This part hangs a robot's wheel gearbox from its suspension arm. Datum: middle of the gearbox's top face, y toward the arm, mm.
- Gearbox top: 88 across x, 104 along y. M8 threads, 16 deep, at (±30, ±34); for 6 mm dowels, a round hole at (-30, 0) and a slot at (30, 0), 8 long in x.
- The arm is an upright steel plate, 20 thick, centred on x = 0. Its top edge lies 2 below the datum face, from y = 66 to 160.
- The wheel touches the floor 140 below the datum and 72 to one side. Worst loads there: 2.3 kN upward with 1.05 kN fore and aft, reversing.
- The gearbox face must lie square to the arm after joining.
- Indoors, some dust.
- 500 a year.

The load has to pass from an 88 mm wide gearbox into the edge of a 20 mm arm. I cut one S235 plate, 20 thick and 198 long. It keeps its full width past the gearbox, then narrows to a 42 mm tail. The tail overhangs the arm by 11 on each side, which gives an 8 mm fillet weld room.

Welding distorts the plate, so the gearbox seat is milled afterwards, 2 deep. The step lies at y = 54, clear of the gearbox's end at 52. That leaves 18 mm at the step, where bending gives (2,300 × 54 + 1,050 × 149) / (88 × 18² / 6) = 59 MPa, about a quarter of yield. The wheel's offset of 72 adds about 20 MPa of shear by twist.

Counterbores leave 10 under the screw heads, so M8 × 25 screws enter the gearbox by 15. The dowel holes are 5.98, for a press fit.

The part in build123d (millimetres):

```python
"""Reducer plate. Its seat is z = 0. It carries the drive at its full width, and hands the load to the arm by a fillet of 8 along both sides of its tail and round both ends."""

import math
from build123d import *

SIDES = (-1, 1)
CLEAR = {3: 3.4, 4: 4.5, 5: 5.5, 6: 6.6, 8: 9.0}  # ISO 273 medium
DOWEL_TIGHT = 5.98
REDUCER = (88, 104, 100)
REDUCER_BOLTS = (60, 68)
MOUNT_T, MOUNT_STEP, MOUNT_BORE, MOUNT_GRIP = 18, 2, 15, 10  # the reducer's plate over its milled seat, that seat's depth, the counterbores and what stays under them
MOUNT_SPAN, MOUNT_SEAT, MOUNT_TAIL = (-48, 150), 54, (108, 42)  # the plate's ends, its seat's end, and the start and width of the tail that is welded onto the arm


def both_sides(points):
    return [(s * x, y) for x, y in points for s in SIDES]


def quarters(points):
    return [(s * x, e * y) for x, y in points for e in SIDES for s in SIDES]


def grid(across, along, at=(0, 0)):
    return [(at[0] + x, at[1] + y) for x, y in quarters([(across / 2, along / 2)])]


def rounded_polygon(points):
    """A face through corners (x, y) or (x, y, radius)."""
    edges, ends = [], []
    for before, here, after in zip(points[-1:] + points[:-1], points, points[1:] + points[:1]):
        p = Vector(here[:2])
        if len(here) < 3 or not here[2]:
            ends.append((p, p))
            continue
        a, b = (Vector(before[:2]) - p).normalized(), (Vector(after[:2]) - p).normalized()
        half = math.radians(a.get_angle(b)) / 2
        reach = here[2] / math.tan(half)
        ends.append((p + a * reach, p + b * reach))
        edges.append(Edge.make_three_point_arc(ends[-1][0], p + (a + b).normalized() * here[2] * (1 / math.sin(half) - 1), ends[-1][1]))
    edges += [Edge.make_line(a[1], b[0]) for a, b in zip(ends, ends[1:] + ends[:1]) if (a[1] - b[0]).length > 1e-6]
    face = Face(Wire(edges))
    return face if face.normal_at().Z > 0 else -face


def mirrored(half):
    """A whole outline from its half on +x."""
    return half + [(-p[0], *p[1:]) for p in reversed(half) if p[0]]


REDUCER_DOWELS = both_sides([(REDUCER_BOLTS[0] / 2, 0)])


def mount_outline():
    (front, back), (start, width), half = MOUNT_SPAN, MOUNT_TAIL, REDUCER[0] / 2
    return rounded_polygon(mirrored([(half, front, 8), (half, MOUNT_SEAT + 16, 20), (width / 2, start, 30), (width / 2, back, 8)]))


with BuildPart() as plate:
    extrude(Pos(0, 0, -MOUNT_STEP) * mount_outline(), amount=MOUNT_T + MOUNT_STEP, dir=(0, 0, 1))
    with Locations((0, MOUNT_SEAT, 0)):
        Box(2 * REDUCER[0], 2 * REDUCER[1], MOUNT_STEP, align=(Align.CENTER, Align.MAX, Align.MAX), mode=Mode.SUBTRACT)
    with Locations([(x, y, MOUNT_T) for x, y in grid(*REDUCER_BOLTS)]):
        CounterBoreHole(CLEAR[8] / 2, MOUNT_BORE / 2, MOUNT_T - MOUNT_GRIP)
    with Locations(REDUCER_DOWELS):
        Hole(DOWEL_TIGHT / 2)

result = plate.part
```
